- Carries a motor's rotor between two bearings, with a pump impeller overhung at one end and a fan at the other.
- Positions along z, from the pump end:
  - M16 nut and washer, seated at -17, nut end at -39.6
  - impeller bore 20, -17 to 15, then a 3 mm spacer
  - water seal for a 25 shaft, 18 to 48; rubber slinger, bore 23.5, 66 to 69
  - lip seal for 30, 73.5 to 80.5
  - bearing 30 x 19, 85 to 104, with a DIN 471 circlip on its pump side
  - rotor core, bore 37, 180 to 290
  - bearing 30 x 16, 346 to 362; lip seal to 373
  - fan bore 19.85, 379 to 409, then a circlip
- Keys 6 x 6 x 25 centred at 2 and 394.
- Torque 13 N m, 40 at starting; 1,150 N of thrust toward the pump, 300 N radial at the impeller.
- Pump end in water; 4,000 a year.

Water at one end and ground bearing seats in the middle call for a hardenable stainless, 420. It is turned from quenched and tempered bar, and all seats are ground between centres so they run true to each other. Plain ends would give the centres nothing to run in, so each end has a 60 degree centre hole, drilled 3.15 and opened to 6.7 before the shaft is turned.

The diameters fall from a 39 collar toward both ends, so each piece slides on from its own side. The core's seat is 37.05, for a shrink fit of 0.05, against the collar. The collar's other face pushes the thrust into the front bearing. The lip seals' tracks are 29.9, so the bearings pass over them without scratching. At 2,900 rpm the lips rub at 4.5 m/s and want at least 45 HRC, and the tempered bar has under 30. Both tracks are therefore induction-hardened to 45 HRC or more where the lips run, 74 to 81 and 366 to 374, before any seat is ground, so that grinding also takes out the warp.

The radial load bends the 25 section at its root with 300 N x 68 mm, 13 MPa. Starting torque twists the 19.4 relief at the spacer's shoulder with 28 MPa. The thread's relief lies inside the impeller's hub, so full thread centres the washer. Both keyways are milled 3.5 deep.

The part in build123d (millimetres):

```python
"""Shaft."""

from build123d import *

HUB_FRONT = -17
HUB_BACK = 15
LEAD_IN = 1
HUB_BORE = 20
KEY_W = 6
KEY_L = 25
KEY_SHAFT = 3.5
SPACER_T = 3
SEAL_Z = HUB_BACK + SPACER_T
SEAL_D = 25
SLINGER_Z = 66
SLINGER_T = 3
BEARING_D = 30
FRONT_W = 19
FRONT_BEARING_Z = 85
REAR_W = 16
REAR_BEARING_Z = 346
LIP_TRACK = 29.9  # induction-hardened to 45 HRC or more under the lips, then ground
CLIP_Z = FRONT_BEARING_Z + FRONT_W
CORE_Z = 180
CORE_L = 110
ROTOR_SEAT = 37
ROTOR_FIT = 0.05
FAN_Z = 379
FAN_HUB = 30
FAN_PLAY = 0.2
SHAFT_NOSE = -42
SHAFT_END = 414
CENTRE_DRILL = 3.15
CENTRE_MOUTH = 6.7
CENTRE_DEPTH = 5.9
NUT_D = 16
NUT_RELIEF = 4
SHAFT_GROOVES = [(28.6, FRONT_BEARING_Z - 1.6, 1.6), (19, FAN_Z + FAN_HUB + FAN_PLAY, 1.3), (13, HUB_FRONT, NUT_RELIEF), (19.4, SEAL_Z - 1.3, 1.3)]
KEY_Z = [HUB_BACK - 0.5 - KEY_L / 2, FAN_Z + FAN_HUB / 2]
WAVE_Z = REAR_BEARING_Z + REAR_W


def outline(points):
    """A polygon; a third number rounds its corner."""
    with BuildSketch() as flat:
        Polygon(*[p[:2] for p in points], align=None)
        for u, v, *blend in points:
            if blend:
                fillet(flat.vertices().sort_by_distance((u, v, 0))[0], blend[0])
    return flat.sketch


def turned(profile, arc=360):
    with BuildPart() as body:
        with BuildSketch(Plane.XZ):
            add(outline(profile))
        revolve(axis=Axis.Z, revolution_arc=arc)
    return body.part


def ring(bore, outside, z0, z1):
    return turned([(bore / 2, z0), (outside / 2, z0), (outside / 2, z1), (bore / 2, z1)])


def centre_hole():
    """The room of a 60 degree centre hole, from z = 0 down."""
    drill, mouth = CENTRE_DRILL / 2, CENTRE_MOUTH / 2
    return turned([(0, 0), (mouth, 0), (drill, (drill - mouth) * 3 ** 0.5), (drill, -CENTRE_DEPTH), (0, -CENTRE_DEPTH - 0.6 * drill)])


def shaft_profile():
    hub, seal, track, journal, core = HUB_BORE / 2 - 0.01, SEAL_D / 2, LIP_TRACK / 2, BEARING_D / 2 + 0.005, (ROTOR_SEAT + ROTOR_FIT) / 2
    nose, step, clip, core_end = HUB_FRONT + NUT_RELIEF, SLINGER_Z + SLINGER_T, SHAFT_GROOVES[0][1], CORE_Z + CORE_L
    front = [(NUT_D / 2 - 1.5, SHAFT_NOSE), (NUT_D / 2, SHAFT_NOSE + 1.5), (NUT_D / 2, nose), (hub - LEAD_IN, nose), (hub, nose + 2), (hub, SEAL_Z), (seal - 0.7, SEAL_Z), (seal, SEAL_Z + 2),
             (seal, step), (track - 1.3, step), (track, step + 3), (track, clip), (journal, clip + 1), (journal, CLIP_Z), (19.5, CLIP_Z), (19.5, CORE_Z)]
    rear = [(hub - 0.5, SHAFT_END), (hub, SHAFT_END - 0.5), (hub, FAN_Z), (track - 1.3, FAN_Z), (track, FAN_Z - 3), (track, WAVE_Z + 1), (journal, WAVE_Z), (journal, REAR_BEARING_Z), (18, REAR_BEARING_Z),
            (18, core_end + 2), (core, core_end), (core, CORE_Z)]
    return front, rear


front, rear = shaft_profile()
with BuildPart() as shaft:
    add(turned([(0, SHAFT_NOSE), *front, *reversed(rear), (0, SHAFT_END)]))
    for d, z, width in SHAFT_GROOVES:
        add(ring(d, 40, z, z + width), mode=Mode.SUBTRACT)
    for end in (Pos(0, 0, SHAFT_NOSE) * Rot(180, 0, 0), Pos(0, 0, SHAFT_END)):  # the seats are ground between these
        add(centre_hole().moved(end), mode=Mode.SUBTRACT)
    with BuildSketch(Plane.YZ.offset(HUB_BORE / 2 - KEY_SHAFT)):
        with Locations([(0, z) for z in KEY_Z]):
            SlotOverall(KEY_L, KEY_W, rotation=90)
    extrude(amount=KEY_W, mode=Mode.SUBTRACT)

result = shaft.part
```
